- End section of a three-pole switch housing, with the first pole's contacts. Datum: shaft axis and that pole's mid-plane.
- Two copper bars, 3 x 15 mm, centred on the mid-plane, leave sideways, half a turn apart. The right one is notched above, from 27 mm out down to 3 mm over the axis; a 6 mm heel at 33 mm reaches 13.5 mm down.
- The next section presses on them 1.5 mm past it.
- Shaft drum 26 mm; blade tips sweep 26 mm radius. Two lugs, 4 mm wide to 15.2 mm radius and 12.25 mm long, turn 90 degrees from 38 degrees and stop with 15 Nm.
- A bracket covers the end at 32.5 mm.
- Earthed M4 rods at (33, 8) and (-33, -8); 10 mm creepage.
- Two 25.8 mm arc chutes snap in 8 to 39 mm out. Blades visible when off.
- 690 V, arcs; 50,000 a year.

The section must insulate beside an arc and stop a hand's full push, so I choose BMC, compression moulded along the shaft. Every cavity opens toward one of the two ends, the deep ones with 0.6 degrees of draft, and a 3 mm web closes the pole.

The chamber is 27 mm to each side, 1 mm clear of the blades. The bars' seats follow their notch and heel, which key them against a lug bolt's torque. They are 2.8 mm deep, so a 3 mm bar stands 0.2 mm proud and is clamped by the next section.

A 9 mm spigot sheathes each rod past the joint. With 1.3 mm from bar to spigot and a 1.1 mm wall at its end, the creepage is about 11.4 mm.

At the outer end, two sectors stop the lugs after 90 degrees. Each face takes 15,000/(2 x 14.25) = 526 N on about 23 mm², or 23 MPa. Ramps 0.8 mm proud of the chutes' sides catch them, and a round hood covers the drum up to the window.

CAD program (CadQuery, mm):

```python
"""Left section. The origin is on the shaft's axis in the middle of the web, 18.75 mm short of the pole's mid-plane; z runs toward the next section."""

from math import radians, tan
import cadquery as cq

PITCH = 37.5
DRAFT = 0.6
SLOPE = tan(radians(DRAFT))
PLAY = 0.15  # a side, at seats
RUN = 0.3  # at running fits
BAR_W, BAR_T, BAR_IN, BAR_OUT = 15, 3, 17, 58.5  # 2.2 A a mm2, 3.2 at the notch; at 0, two breaks of 11 in each pole
HORN = [(24, 13.5), (BAR_IN, -1)]  # the blades' tips leave this edge last, and it leads the arc up to the first plate
NOTCH_FLOOR, HEEL_W, HEEL_END = 3, 6, -13.5  # notch and heel key the bar in the wall against the lug bolt's torque
NIP = 0.2  # a bar stands this proud of its seat, so the tie rods clamp it
BODY_L, BODY_W, BODY_H, BODY_R, WALL = 140, 78, 36, 2, 2.5
WEB = 3  # wall between the pole and the end block
SEAT_SIDE = (PITCH + BAR_T) / 2 - NIP
END_WEB = 1.5 * PITCH
END_SIDE = BODY_L / 2 - END_WEB
ROOM = 27  # half width of a contact chamber
CATCH_W, CATCH_H, CATCH_AT = 2, 0.8, -4  # ramp that stands in the notch of a chute's tongue
CATCH_LEAD, CATCH_BACK = 4, 0.6  # about 5 N pushes a chute in, 20 N pulls it out; the tongue is strained 1%
POCKET_W, POCKET_H = 4, 12  # cores the side wall under a bar
WINDOW_W, WINDOW_END, WINDOW_R = 11, -27.5, 1.5
HOOD_R = 19  # round bosses that cover the shaft on both sides of a window
MOUTH_W, MOUTH_AT, LEDGE = 26.3, 8, 13.5  # opening and seat of a chute
RELIEF_W, RELIEF = 27.3, (18, 32)  # lets the staked tabs of the lowest plates into the opening
ROD_AT = (33, 8)
ROD_D = 4
SPIGOT_D, SPIGOT_L = 7.4, 9  # sheathes a rod across each joint: 11 of creepage
DRUM_D = 26
CAM_L = END_SIDE - WEB / 2
LUG_W = 4
LUG_TURN = 38
ROLLER_DROP = 1.5
PLUNGER_W = 9.7
CHANNEL_W, CHANNEL_END = PLUNGER_W + RUN + PLAY, BODY_W / 2 - WALL
CHUTE_W = 25.8
FIBRE = 1.5
CHUTE_IN = CHUTE_W - 2 * FIBRE
TONGUE_BACK = ROOM - 2 * PLAY
TONGUE_W = 4.5
TONGUE_ROOT = 9


def drafted(sketch, z0, z1):
    """A sketch drawn out from z0 to z1, narrowing by the mould's draft."""
    return cq.Workplane(origin=(0, 0, z0)).placeSketch(sketch).extrude(z1 - z0, taper=DRAFT)


def pin(d, z0, z1, slope=SLOPE):
    """A round that is d across at z0 and narrows toward z1."""
    length = abs(z1 - z0)
    cone = cq.Solid.makeCone(d / 2, d / 2 - slope * length, length, cq.Vector(0, 0, z0), cq.Vector(0, 0, z1 - z0))
    return cq.Workplane(obj=cone)


def span(x0, x1, y0, y1):
    """A rectangle by its sides."""
    return cq.Sketch().polygon([(x0, y0), (x1, y0), (x1, y1), (x0, y1), (x0, y0)])


def both_sides(body):
    """Housing and shaft are the same after half a turn."""
    return body.union(body.rotate((0, 0, 0), (0, 0, 1), 180))


def block(length, bore):
    """Housing from the middle of a web to a joint or end face, with the shaft's bore and the rods' holes."""
    outline = cq.Sketch().rect(BODY_W, BODY_H).vertices().fillet(BODY_R)
    rod_hole = pin(ROD_D + RUN, 0, length, -SLOPE).translate((*ROD_AT, 0))
    return (
        drafted(outline, 0, length)
        .cut(pin(bore, 0, length, -SLOPE))
        .cut(both_sides(rod_hole))
    )


def shell(length, bore):
    """A block, hollowed down to the web."""
    room = cq.Sketch().rect(2 * ROOM, BODY_H - 2 * WALL).vertices().fillet(1)
    pocket = span(ROD_AT[0] - POCKET_W / 2, ROD_AT[0] + POCKET_W / 2, -POCKET_H, 0).vertices().fillet(1)
    return (
        block(length, bore)
        .cut(drafted(room, length, WEB / 2))
        .cut(both_sides(drafted(pocket, length, WEB / 2)))
    )


def hood(bore):
    """Stands on the web: a cover round the drum as far as the window."""
    top = (PITCH - WINDOW_W) / 2
    corner = span(-DRUM_D / 2, 0, 0, HOOD_R)  # blunts the corner under the outer wall
    return (
        pin(2 * HOOD_R, 0, top)
        .union(both_sides(drafted(corner, 0, top)))
        .intersect(drafted(cq.Sketch().rect(BODY_W, BODY_H - 1), 0, top))
        .cut(pin(bore, 0, top, -SLOPE))
    )


def catch():
    """Bends a chute's tongue aside as it goes in, then stands in its notch."""
    low, top = (PITCH - MOUTH_W) / 2, (PITCH - CHUTE_W) / 2 + CATCH_H
    foot = span(ROOM - CATCH_W, ROOM + 1, CATCH_AT - CATCH_BACK, CATCH_AT + CATCH_LEAD)
    base = top - 7 * (top - low)  # the ramps' slopes, carried on to below the foot
    ramps = (
        cq.Workplane("YZ")
        .polyline([(CATCH_AT - 7 * CATCH_BACK, base), (CATCH_AT + 7 * CATCH_LEAD, base), (CATCH_AT, top)])
        .close()
        .extrude(BODY_W)
    )
    return drafted(foot, 0, top + 1).intersect(ramps)


def tongue_guide():
    """Leads a chute's tongue in along the side wall, and keeps it from slipping sideways off its catch."""
    root, face = HOOD_R - WALL, TONGUE_BACK - TONGUE_W - RUN - PLAY
    rib = cq.Sketch().polygon(
        [(root, CATCH_AT), (face, CATCH_AT), (face, 0), (root, TONGUE_ROOT), (root, CATCH_AT)]
    )
    return drafted(rib, 0, (PITCH - CHUTE_IN) / 2 + CATCH_H)


def half_chamber(length, bore):
    """A shell with its hood and its share of the two windows and the two chute seats."""
    window = (
        drafted(span(WINDOW_END, MOUTH_AT + 1, LEDGE, BODY_H), length, (PITCH - WINDOW_W) / 2)
        .edges("<Z").edges("<X").fillet(WINDOW_R)
    )
    spread = SLOPE * length
    ledge = drafted(
        cq.Sketch().rect(BODY_W + 1 + 2 * spread, 2 * (LEDGE + spread)).vertices().fillet(3 + spread), 0, length
    )
    body = shell(length, bore)
    for (x0, x1), width in (((MOUTH_AT, BODY_W), MOUTH_W), (RELIEF, RELIEF_W)):
        mouth = drafted(span(x0, x1, ROD_AT[1], BODY_H), length, (PITCH - width) / 2).cut(ledge)
        body = body.cut(both_sides(mouth))
    return (
        body.cut(both_sides(window))
        .union(both_sides(catch()))
        .union(both_sides(tongue_guide()))
        .union(hood(bore))
    )


def seat_half(bore):
    """The half chamber that takes the two fixed contacts and carries the spigots."""
    seat = (
        cq.Workplane(obj=contact_outline())
        .toPending()
        .offset2D(PLAY)
        .extrude(NIP - BAR_T)
        .translate((0, 0, SEAT_SIDE))
    )
    spigot = (
        pin(SPIGOT_D, SEAT_SIDE, SEAT_SIDE + SPIGOT_L)
        .cut(pin(ROD_D + RUN + 2 * SLOPE * SEAT_SIDE, SEAT_SIDE, SEAT_SIDE + SPIGOT_L, -SLOPE))
        .translate((*ROD_AT, 0))
    )
    return half_chamber(SEAT_SIDE, bore).cut(both_sides(seat)).union(both_sides(spigot))


def end_block(bore, hub_d):
    """A block under a bracket, with two sectors whose ends stop the shaft's lugs."""
    inside, side = BODY_H / 2 - WALL, -LUG_W / 2 - PLAY / 3
    floor = END_SIDE - CAM_L - 2 * RUN
    lug_room = (
        both_sides(drafted(span(side, BODY_H, side, BODY_H), END_SIDE, floor))
        .rotate((0, 0, 0), (0, 0, 1), LUG_TURN)
        .intersect(pin(2 * inside, END_SIDE, floor))
        .union(pin(hub_d + 2 * RUN, END_SIDE, floor))
    )
    # cores out the block; the section at the housing's other end has the same channels, for the plungers of a detent
    channel = span(
        0, CHANNEL_END + SLOPE * CAM_L, -CHANNEL_W / 2 - ROLLER_DROP, CHANNEL_W / 2 - ROLLER_DROP
    )
    body = (
        block(END_SIDE, bore)
        .cut(lug_room)
        .cut(both_sides(drafted(channel, END_SIDE, WEB / 2)))
    )
    for pocket in (
        span(inside + 1, ROOM, CHANNEL_W / 2 + WALL - ROLLER_DROP, inside),
        span(inside + 1, CHANNEL_END, -inside, -CHANNEL_W / 2 - WALL - ROLLER_DROP),
    ):
        body = body.cut(both_sides(drafted(pocket.vertices().fillet(1), END_SIDE, WEB / 2)))
    return body


def contact_outline():
    edge, wall = BAR_W / 2, ROOM - PLAY
    heel_in, heel_out = ROD_AT[0] - HEEL_W / 2, ROD_AT[0] + HEEL_W / 2
    points = [
        *HORN, (BAR_IN, -edge),
        (heel_in, -edge), (heel_in, HEEL_END), (heel_out, HEEL_END), (heel_out, -edge),
        (BAR_OUT, -edge), (BAR_OUT, edge), (BODY_W / 2, edge),
        (BODY_W / 2, NOTCH_FLOOR), (wall, NOTCH_FLOOR), (wall, HORN[0][1]),
    ]
    bar = cq.Wire.makePolygon([cq.Vector(x, y, 0) for x, y in points], close=True)
    return bar.fillet2D(BAR_T / 2, bar.Vertices())


bore = DRUM_D - 2 * SLOPE * END_SIDE + RUN + PLAY
result = end_block(bore, DRUM_D).mirror("XY").union(seat_half(bore))
```
